- Carries two wrist motors of a robot, nose to nose on one line, and the mitre gears that turn each drive sideways.
- Datum: the motor line, and the front motor's face at 0, counting rearward. The rear motor's face is at 66.
- Motors: 400 W, pilot Ø50 × 3, four M4 screws on Ø70.
- Cross shafts leave square to the line: seen from behind, to the right at 28 and to the left at 38. Each runs in a cartridge with a Ø38 pilot, a flange seat 30 from the line and four M4 screws on Ø50.
- Gears: module 1.25, 20 teeth, in semi-fluid grease that must be renewable from below.
- It hangs from a pad 36 above the line, on four M6 screws, 28 apart along the line and 24 across, centred at 26. A shoulder of the pad at 0, 4 deep and 24 wide, squares its front end.
- It goes in from behind with its motors on, through a round opening of Ø88 centred on the line.
- Leads pass 32 below the line.
- 150 a year.

Both gear pairs depend on how squarely four bores meet, so one block carries all of them. It is milled from 6061-T6, in which the motor and cartridge seats can be cut from the ends and sides of the same piece. A casting would need every one of these faces machined anyway.

The block is 66 long, 60 wide and 66 high, just the given seats with nothing added; below the line it ends at 30 and clears the leads by 2. Its long edges are chamfered, by 8 at the top and 3 below: so its corners lie within 42.2 of the line and pass the Ø88 opening with 1.8 to spare. Each end has a Ø50 seat, 4 deep, and a Ø30 bore behind it for the gear on the motor's shaft. The Ø38 side bores are offset by 10, so each gear pair has its own apex.

All bores join into one grease chamber. Two M8 plug holes in the underside, one near each pair, serve as inlet and outlet. The M6 threads in the top are 12 deep.

The part in FreeCAD (millimetres):

```python
"""Motor holder.

The motor line is the X axis, which points forward: the front motor's face is at x = -246, the rear motor's at x = -312.
Y points up, and Z to the right, seen from behind.
"""

import math
import FreeCAD as App
import Part
from FreeCAD import Vector

LEAD = 0.5  # lead-in chamfers
PITCH = {4: 0.7, 6: 1}
TAP_DRILL = {4: 3.3, 6: 5}
DRILL_POINT = 140


def ring(radius, count, start=0):
    angles = [math.radians(start + k * 360 / count) for k in range(count)]
    return [(radius * math.cos(a), radius * math.sin(a)) for a in angles]


def corners(x, y, about=(0, 0)):
    return [(about[0] + i * x, about[1] + j * y) for i, j in ((1, 1), (-1, 1), (-1, -1), (1, -1))]


def seat(at, way, d, depth, lead=0):
    """A milled hole with a flat floor; way points into the metal."""
    tool = Part.makeCylinder(d / 2, depth, at, way)
    if lead:
        tool = tool.fuse(Part.makeCone(d / 2 + lead, d / 2, lead, at, way))
    return tool


def tapped(at, way, d, depth):
    """A blind tapped hole that ends in the drill's point; way points into the metal."""
    r = TAP_DRILL[d] / 2
    drilled = depth + math.ceil(2.5 * PITCH[d])
    point = r / math.tan(math.radians(DRILL_POINT / 2))
    thread = Part.makeCylinder(d / 2, depth, at, way)
    drill = Part.makeCylinder(r, drilled, at, way)
    tip = Part.makeCone(r, 0, point, at + way * drilled, way)
    return thread.multiFuse([drill, tip])


MOTOR_PILOT = 50
MOTOR_SCREWS = ring(35, 4, 45)
GREASE_PLUG = 8  # each gear case has an inlet and an outlet
J5_CENTRES, J6_CENTRES, MOTOR_REACH = 274, 284, 28  # how far the right and the left cross shaft lie behind the origin; from a gear pair's apex to its motor's face
HOLDER_X, HOLDER_HALF, HOLDER_TOP = (-J6_CENTRES - MOTOR_REACH, MOTOR_REACH - J5_CENTRES), 30, 36
HOLDER_SCREWS = corners(14, 12, (-272, 0))
CARTRIDGE_SCREWS = ring(25, 4, 45)
CARTRIDGE_PILOT = 19
M4_DEPTH = 10

# corners (y, z), with chamfers of 3 at the bottom and 8 at the top
HOLDER_PLAN = [
    (-HOLDER_HALF + 3, -HOLDER_HALF), (HOLDER_TOP - 8, -HOLDER_HALF),
    (HOLDER_TOP, -HOLDER_HALF + 8), (HOLDER_TOP, HOLDER_HALF - 8),
    (HOLDER_TOP - 8, HOLDER_HALF), (-HOLDER_HALF + 3, HOLDER_HALF),
    (-HOLDER_HALF, HOLDER_HALF - 3), (-HOLDER_HALF, -HOLDER_HALF + 3),
]
points = [Vector(HOLDER_X[0], y, z) for y, z in HOLDER_PLAN]
profile = Part.Face(Part.makePolygon(points + points[:1]))
holder = profile.extrude(Vector(HOLDER_X[1] - HOLDER_X[0], 0, 0))

cuts = []

# motor seats at both ends, and the bore between them
for x, way in ((HOLDER_X[0], Vector(1, 0, 0)), (HOLDER_X[1], Vector(-1, 0, 0))):
    cuts.append(seat(Vector(x, 0, 0), way, MOTOR_PILOT, 4, LEAD))
    cuts += [tapped(Vector(x, y, z), way, 4, M4_DEPTH) for y, z in MOTOR_SCREWS]
cuts.append(seat(Vector(HOLDER_X[0] + 4, 0, 0), Vector(1, 0, 0), 30, HOLDER_X[1] - HOLDER_X[0] - 8))

# cartridge seats in both sides
for x, z, way in ((-J5_CENTRES, HOLDER_HALF, Vector(0, 0, -1)), (-J6_CENTRES, -HOLDER_HALF, Vector(0, 0, 1))):
    cuts.append(seat(Vector(x, 0, z), way, 2 * CARTRIDGE_PILOT, HOLDER_HALF - 4, LEAD))
    cuts += [tapped(Vector(x + dx, dy, z), way, 4, M4_DEPTH) for dx, dy in CARTRIDGE_SCREWS]

# holder screws in the top
cuts += [tapped(Vector(x, HOLDER_TOP, z), Vector(0, -1, 0), 6, 12) for x, z in HOLDER_SCREWS]

# grease holes in the bottom
for x, z in ((-J5_CENTRES, 17), (-J6_CENTRES, -17)):
    cuts.append(seat(Vector(x, -HOLDER_HALF, z), Vector(0, 1, 0), GREASE_PLUG, HOLDER_HALF - CARTRIDGE_PILOT + 1))

for tool in cuts:
    holder = holder.cut(tool)

result = holder.removeSplitter()
Part.show(result)
```
